- Pitch control surface at the very tail of a small model aeroplane that lands on grass.
- Datum: the middle of the hinge line, which runs straight across.
- Tailplane ahead of it: 247 mm wide and 3.9 mm thick at the hinge, 39 mm deep at the middle. Its edge stands 0.6 mm ahead of the hinge line.
- The boom ends 1 mm ahead of the hinge line.
- The rudder's foot passes above: 8 mm over the hinge line near the hinge, 12 mm over it 40 mm further aft.
- Film hinge tabs, 12.5 mm round and 0.1 mm thick, are centred on the line 26 and 100 mm to each side.
- The control horn has two 1.6 mm pegs, 15 mm left of the middle, 5 and 10 mm behind the line.
- Travel 18° each way at up to 20 m/s.
- 20,000 needed a year.

Since the boom stops short of the hinge line, the elevator can be one piece right across. One horn then drives both sides, and they keep in step as long as the piece doesn't twist.

I make it 15 mm deep, a little over a quarter of the whole tail's chord. At 20 m/s the air presses with 245 Pa, so the load is at most 0.9 N and the hinge moment 0.007 N·m. Solid bead foam carries that easily and bends rather than breaks on landing.

Foam alone is too soft in twist, though. With a shear modulus of about 3 MPa, that moment would turn the right tip back by some 25° and the left by 15°, and the 18° would be lost at 20 m/s. So a straight 1 mm spring steel wire, 220 mm long, is glued into a slit 2.3 mm deep along the upper face, 7.5 mm behind the hinge line, where it passes between the horn's pegs. Glue fills the slit above it. A hot blade cuts the slit after moulding, since the 1.3 mm of foam left under it is too thin for the beads to fill.

The wire cuts the twist to about 2° at the right tip and less at the left, and the foam between horn and wire gives about 1° more. That is some 2° on average, so I ask for the servo to be set to 20° each way at rest, which leaves 18° at 20 m/s. Wire and glue weigh about 1.8 g, and I ask for the battery to sit some 10 mm further forward to keep the aeroplane's balance.

It matches the tailplane's 3.9 mm at the hinge, and each face closes by only 1°. That leaves about 3.4 mm at the trailing edge, thick enough for the beads to fill.

The front edge starts 0.6 mm behind the hinge line and leans back 3° toward both faces, which leaves some 0.7 mm to the tailplane at 20°. Four sawn slits, 0.4 mm wide and 5.8 mm deep, take the tabs, and two moulded 1.7 mm holes take the horn's pegs.

The model, in FreeCAD:

```python
"""Elevator, drawn where it sits in the aeroplane: x forward, y to the left, z up. The middle of the hinge line is at (69.5, 0, 36.5)."""

import math
import FreeCAD as App
import Part
from FreeCAD import Vector

GLUE = 0.05
HINGE_GAP, HINGE_VEE = 0.6, 3  # half the groove, and how its sides lean
SLIT_D, SLIT_T, SLIT_DEPTH = 16, 0.4, 6.4  # the saw that cuts them, and how far from the hinge's line
TAIL_Z, ELEVATOR_X = 36.5, 69.5
TAILPLANE = [  # y, leading edge, trailing edge, thickness
    (0, 108.5, 54, 5), (50, 108, 54, 5), (80, 106.5, 54.5, 5), (98, 102.5, 55, 4.8), (111, 95, 55, 4.6), (119, 85, 55.5, 4.4), (122.5, 77, 56, 4.2), (123.5, 73.5, 58, 4)]
HINGE_T, FLAT = 3.9, 6  # tail surfaces: thickness at the hinge, and how far their flat faces run on ahead of it
WEDGE = 1  # each face closes by this angle only, which leaves a trailing edge that the foam fills
ELEVATOR_HORN_Y = 15
HORN_PEGS, HORN_PEG_D, HORN_PEG_L = (-10, -5), 1.6, 3.2
WIRE_BACK, WIRE_D, WIRE_L = 7.5, 1, 220  # spring steel against twist, so far behind the hinge's line that it passes between the horn's pegs
TABS = [-26, 26, -100, 100]  # along the hinge, the first beside the horn
UP = Vector(0, 0, 1)


def tan(degrees):
    return math.tan(math.radians(degrees))


def prism(points, y0, y1):
    """A side-view outline (x, z), drawn from y0 to y1."""
    outline = [Vector(x, y0, z) for x, z in points]
    return Part.Face(Part.makePolygon(outline + outline[:1])).extrude(Vector(0, y1 - y0, 0))


def even(rows, count, measure):
    """Rows at even steps, on curves that pass through the given ones and never overshoot them."""
    steps = [math.dist([a[k] for k in measure], [b[k] for k in measure]) for a, b in zip(rows, rows[1:])]
    rates = [[(v - u) / h for u, v in zip(a, b)] for a, b, h in zip(rows, rows[1:], steps)]
    slopes = [rates[0], *([2 * p * q / (p + q) if p * q > 0 else 0 for p, q in zip(a, b)] for a, b in zip(rates, rates[1:])), rates[-1]]
    out = []
    for i in range(count):
        s, k = i * sum(steps) / (count - 1), 0
        while k < len(steps) - 1 and s > steps[k]:
            s, k = s - steps[k], k + 1
        t, h = s / steps[k], steps[k]
        out.append([(1 + 2 * t) * (1 - t) ** 2 * a + t * (1 - t) ** 2 * h * p + t * t * (3 - 2 * t) * b + t * t * (t - 1) * h * q
                    for a, b, p, q in zip(rows[k], rows[k + 1], slopes[k], slopes[k + 1])])
    return out


def both_sides(rows, columns):
    return [[-v if k in columns else v for k, v in enumerate(r)] for r in rows[:0:-1]] + list(rows)


def behind_hinge(y0, y1):
    """All that lies behind the moving side of the hinge's groove. The groove widens to both faces."""
    near, far = ELEVATOR_X - HINGE_GAP, ELEVATOR_X - HINGE_GAP - 10 * tan(HINGE_VEE)
    back, low, top = ELEVATOR_X - 60, TAIL_Z - 10, TAIL_Z + 10
    return prism([(far, top), (near, TAIL_Z), (far, low), (back, low), (back, top)], y0, y1)


def slits():
    """Where the hinge's tabs are let into its moving edge."""
    x = ELEVATOR_X - SLIT_DEPTH + SLIT_D / 2
    return [Part.makeCylinder(SLIT_D / 2, SLIT_T, Vector(x, -y, TAIL_Z - SLIT_T / 2)) for y in TABS]


def peg_holes():
    seat = Vector(ELEVATOR_X, ELEVATOR_HORN_Y, TAIL_Z - HINGE_T / 2)
    along = Vector(1, 0, -tan(WEDGE)).normalize()
    out = Vector(-tan(WEDGE), 0, -1).normalize()
    pegs = [seat + along * x - out * (HORN_PEG_L / 2) for x in HORN_PEGS]
    return [Part.makeCylinder(HORN_PEG_D / 2 + GLUE, 12, p - UP * 6) for p in pegs]


def foil(place, lead, hinge, trail, thick):
    """A tail surface's section: a round nose, then two flat faces that close toward the trailing edge. place(x, across) gives the point."""
    half = lambda x: HINGE_T / 2 + (x - hinge) * tan(WEDGE)
    start = hinge + FLAT * math.tanh(((lead - hinge) / FLAT - 0.5) / 2)
    crown = max(thick / 2, half(start))
    shape = [(0.35, half(start) + 0.9 * (crown - half(start))), (0.62, 0.97 * crown), (0.86, 0.8 * crown), (0.97, 0.46 * crown)]
    side = lambda s: [place(start, s * half(start)), *(place(start + u * (lead - start), s * h) for u, h in shape)]
    spots = [1, *(math.sqrt(1 - u) for u, _ in shape)]
    nose = Part.BSplineCurve()
    nose.interpolate(Points=[*side(1), place(lead, 0), *side(-1)[::-1]], Parameters=[*(-s for s in spots), 0, *spots[::-1]])
    flats = Part.makePolygon([side(-1)[0], place(trail, -half(trail)), place(trail, half(trail)), side(1)[0]])
    return Part.Wire([nose.toShape(), *flats.Edges])


def tailplane_skin():
    sections = [foil(lambda x, h: Vector(x, y, TAIL_Z + h), lead, ELEVATOR_X, trail, t)
                for y, lead, trail, t in even(both_sides(TAILPLANE, (0,)), 37, (0, 1))]
    return Part.makeLoft(sections, True, False, False, 8)


def elevator_moulding():
    return tailplane_skin().common(behind_hinge(-130, 130)).cut(peg_holes())


def make_elevator():
    """The wire lies in the middle of the thickness, in a slit that is cut from above after moulding."""
    x, half, low, top = ELEVATOR_X - WIRE_BACK, WIRE_D / 2 + GLUE, TAIL_Z - WIRE_D / 2, TAIL_Z + HINGE_T
    wire_slit = Part.makeBox(2 * half, WIRE_L + 1, top - low, Vector(x - half, -WIRE_L / 2 - 0.5, low))
    return elevator_moulding().cut(slits()).cut(wire_slit)


result = make_elevator()
Part.show(result)
```
